A small drive unit for factory vehicles has an axle frame that rocks on a lengthwise pin. Two cross-members, one at each end of the pin, carry the pin's bushes and tie the frame's two side blocks together. Design the cross-member. Datum: the pin's axis.

- Side blocks: flat faces 38 mm to left and right of the axis.
- Each block has two holes for M6 screws, 10 mm above and below the axis, whose ends reach 12 mm into this part. Between them is a slip hole for a 5 x 16 mm dowel, half of it in the block. All three are centred 6 mm out from the face where the bush's flange seats.
- Bush: pressed in from the column's side, seat 20.04 mm diameter and 12 mm long.
- Load: 1.0 kN from the bush, in any direction across the pin, and 0.4 kN along it, through the bush's flange and away from the column.
- Room: 14 mm along the pin; 18 mm below the axis, 24 mm above.
- Dry, dusty; 800 a year.

The bush's seat and the two screw patterns set nearly everything, so this is a plain block of S235, 76 x 34 x 12 mm, milled from sawn stock and blackened.

Its 12 mm thickness gives the bush its full seat and leaves 3 mm beside each M6 thread. The 34 mm height leaves 7 mm beyond the screw centres. Taken as a beam on its ends, it sees 1000 N x 76 / 4 = 19 N m. At the bore that is about 10 MPa. The thrust along the pin bends it the thin way with 400 N x 76 / 4 = 7.6 N m, about 23 MPa more. Mild steel is still ample.

The bore is 20.00 mm, which gives the bush 0.04 mm of press, with a 0.5 mm lead-in on the face where it enters. Each end has two M6 threads 14 mm deep, so the screws never bottom. The dowel hole between them is reamed 0.02 mm under size, so the dowel stays in this part and slips into the block. A jig places the end holes, since both ends must agree with the bore.

CAD program (FreeCAD, mm):

```python
"""Pivot cheek. The pin's axis is z and y is up; the bush enters at z = 0, on the column's side."""

import FreeCAD as App
import Part
from FreeCAD import Vector

EDGE = 0.5                                  # lead-in of the bore
DOWEL_FIT = 0.02                            # dowel holes are reamed so much under to press, or over to slip
PITCH = {3: 0.5, 4: 0.7, 5: 0.8, 6: 1.0, 8: 1.25}
HOUSING_W = 122
SHEET = 3
WALL_Y = HOUSING_W / 2 - SHEET
CARRIER_Y = 38
WALL_SHIM = 0.5
CARRIER_FACE = WALL_Y - WALL_SHIM
CARRIER_T = CARRIER_FACE - CARRIER_Y
CHEEK_T = 12
CHEEK_H = 34
CHEEK_SCREW_PITCH = 20
CHEEK_SCREW = 25
COUNTERBORE = (10.5, 6.5)
DOWEL_D = 5
DOWEL_DEPTH = 10
PIVOT_BUSH_D = 20

ORIGIN = Vector(0, 0, 0)
DOWN = Vector(0, 0, -1)


def tap_depth(size, reach):
    """Depth of thread for a screw that reaches so far in."""
    return reach + 2 * PITCH[size]


def drill_depth(size, reach):
    return tap_depth(size, reach) + 2 * PITCH[size]


def tapped(size, reach):
    """A blind tapped hole whose mouth is at z = 0."""
    core, thread, full = (size - PITCH[size]) / 2, tap_depth(size, reach), drill_depth(size, reach)
    drill = Part.makeCylinder(core, full, ORIGIN, DOWN)
    tip = Part.makeCone(core, 0, 0.6 * core, Vector(0, 0, -full), DOWN)
    return Part.makeCylinder(size / 2, thread, ORIGIN, DOWN).multiFuse([drill, tip]).removeSplitter()


def tap(piece, size, reach, mouths):
    """Cuts blind tapped holes at the mouths, placements whose z points out of the piece."""
    for place in mouths:
        piece = piece.cut(tapped(size, reach).transformed(place.toMatrix()))
    return piece


def mouth(at, out=(0, 0, 1)):
    return App.Placement(Vector(*at), App.Rotation(Vector(0, 0, 1), Vector(*out)))


CHEEK_REACH = CHEEK_SCREW - CARRIER_T + COUNTERBORE[1]

cheek = Part.makeBox(2 * CARRIER_Y, CHEEK_H, CHEEK_T, Vector(-CARRIER_Y, -CHEEK_H / 2, -CHEEK_T))
cheek = cheek.cut(Part.makeCylinder(PIVOT_BUSH_D / 2, CHEEK_T, ORIGIN, DOWN))
cheek = cheek.cut(Part.makeCone(PIVOT_BUSH_D / 2 + EDGE, PIVOT_BUSH_D / 2, EDGE, ORIGIN, DOWN))
for s in (1, -1):
    cheek = tap(cheek, 6, CHEEK_REACH, [mouth((s * CARRIER_Y, t * CHEEK_SCREW_PITCH / 2, -CHEEK_T / 2), (s, 0, 0)) for t in (1, -1)])
    cheek = cheek.cut(Part.makeCylinder((DOWEL_D - DOWEL_FIT) / 2, DOWEL_DEPTH, Vector(s * CARRIER_Y, 0, -CHEEK_T / 2), Vector(-s, 0, 0)))

result = cheek.removeSplitter()
Part.show(result)
```
